The blade of a hand hose cutter swings up through hose of up to 51 mm and finishes inside a 1.9 mm slot behind it.

Take the pivot as datum, x toward the grips, y toward the cutting edge, in mm. The hose's centre is 69 from the pivot on the negative x side, and the far end of the slot's hook begins 92 out. The edge should run at y = 13.5. The blade turns on a 6.97 sleeve and sits in a slit 1.5 wide that reaches from x = -16 to 40. Two 3 mm cross pins, at (37.7, 8) and (61.7, 6.7), tie it to the lever; the first is to do the driving. 

At worst the hose pushes back with 870 N. The blade works in water and mud. Quantity: 20,000 a year, plus spares.

Wet work and a fine edge point to stainless steel 420: pierced and blanked from strip, hardened, then ground on faces and bevels.

At 1.4 mm thick it has 0.05 mm a side in the slit and 0.25 mm in the hook. The tip reaches x = -95, 3 mm past the start of the hook's end, so the whole hose is cut. Each side has a 4.5 degree bevel that starts 6.7 mm from the edge, and a 12 degree hone, as the bevels alone would leave a flat about 0.35 mm wide.

The 870 N load puts 870 x 69 / 38.5 = 1,560 N on the front pin, or 371 MPa on its 3.1 mm hole. That needs the front pin to bear first. Under load the blade's 7.1 mm bore drops 0.065 mm on the sleeve, so the blade turns (0.065 + 0.05) / 37.7 = 0.00305 rad to reach the front pin, but would turn only (0.065 + 0.1) / 61.7 = 0.00267 rad to reach the rear one in a 3.2 mm hole, even if that pin were 3 mm across. It may be more: the pins are slotted spring pins, 3.3 to 3.5 mm across when free, and the rear one lies beyond the slit, where no wall beside the blade holds it to 3 mm. So the rear hole is 3.9 mm, which leaves 0.2 mm a side round a 3.5 mm pin and puts the rear pin off to (0.065 + 0.2) / 61.7 = 0.0043 rad. The front pin then sets the blade's angle too. The blade is 26.7 mm deep at the pivot, where bending is greatest, and tapers behind it. Its rear corner is clipped. Two further holes, 6.5 and 4.5 mm, lie near the tip.

The model, in CadQuery:

```python
"""Blade."""

from math import radians, tan
import cadquery as cq

PIVOT_BORE = 7
BLADE_T = 1.4
BLADE_BACK, BLADE_TIP, TIP_HOLES = -13.2, -95, [(-80.5, 0, 6.5), (-68.8, -2.3, 4.5)]
BLADE_EDGE, EDGE_END, BLADE_BORE = 13.5, -18, PIVOT_BORE + 0.1
BEVEL_WIDTH, BEVEL_ANGLE, HONE_ANGLE = 6.7, 4.5, 12
TANG_HOLES = [(37.7, 8, 3.1), (61.7, 6.7, 3.9)]  # the front pin drives and sets the blade, the rear one has play
TANG_END = 66
TANG = [(8, BLADE_BACK, 12), (21, -1.3, 10), (59, 0, 4), (TANG_END, 5, 2), (TANG_END, 10, 2),
        (10, BLADE_EDGE, 20)]
BLADE = [(BLADE_TIP, BLADE_EDGE, 1), (BLADE_TIP, -10.5, 2), (-90.5, BLADE_BACK, 8), *TANG]


def outline(corners):
    points = [cq.Vector(x, y) for x, y, _ in corners]
    arcs = []
    for i, (_, _, r) in enumerate(corners):
        before = (points[i - 1] - points[i]).normalized()
        after = (points[(i + 1) % len(points)] - points[i]).normalized()
        setback = r / tan(before.getAngle(after) / 2)
        arcs.append([(points[i] + side * setback).toTuple()[:2] for side in (before, after)])
    sketch = cq.Workplane("XY").moveTo(*arcs[-1][1])
    for start, end in arcs:
        sketch = sketch.lineTo(*start).tangentArcPoint(end, relative=False)
    return sketch.close()


half = BLADE_T / 2
blade = outline(BLADE).extrude(BLADE_T).translate((0, 0, -half))
for x, y, d in *TIP_HOLES, *TANG_HOLES, (0, 0, BLADE_BORE):
    blade = blade.cut(cq.Workplane("XY").center(x, y).circle(d / 2).extrude(BLADE_T, both=True))

# ground bevel and honed edge
bevel, hone = tan(radians(BEVEL_ANGLE)), tan(radians(HONE_ANGLE))
hone_width = (half - BEVEL_WIDTH * bevel) / (hone - bevel)  # where the honed edge meets the bevel
bevel_start, hone_start = BLADE_EDGE - BEVEL_WIDTH, BLADE_EDGE - hone_width
grind = (
    cq.Workplane("YZ", origin=(EDGE_END, 0, 0))
    .polyline([
        (bevel_start, BLADE_T),
        (bevel_start, half),
        (hone_start, hone_width * hone),
        (BLADE_EDGE, 0),
        (hone_start, -hone_width * hone),
        (bevel_start, -half),
        (bevel_start, -BLADE_T),
        (BLADE_EDGE + 1, -BLADE_T),
        (BLADE_EDGE + 1, BLADE_T),
    ])
    .close()
    .extrude(BLADE_TIP)
)

result = blade.cut(grind)
```
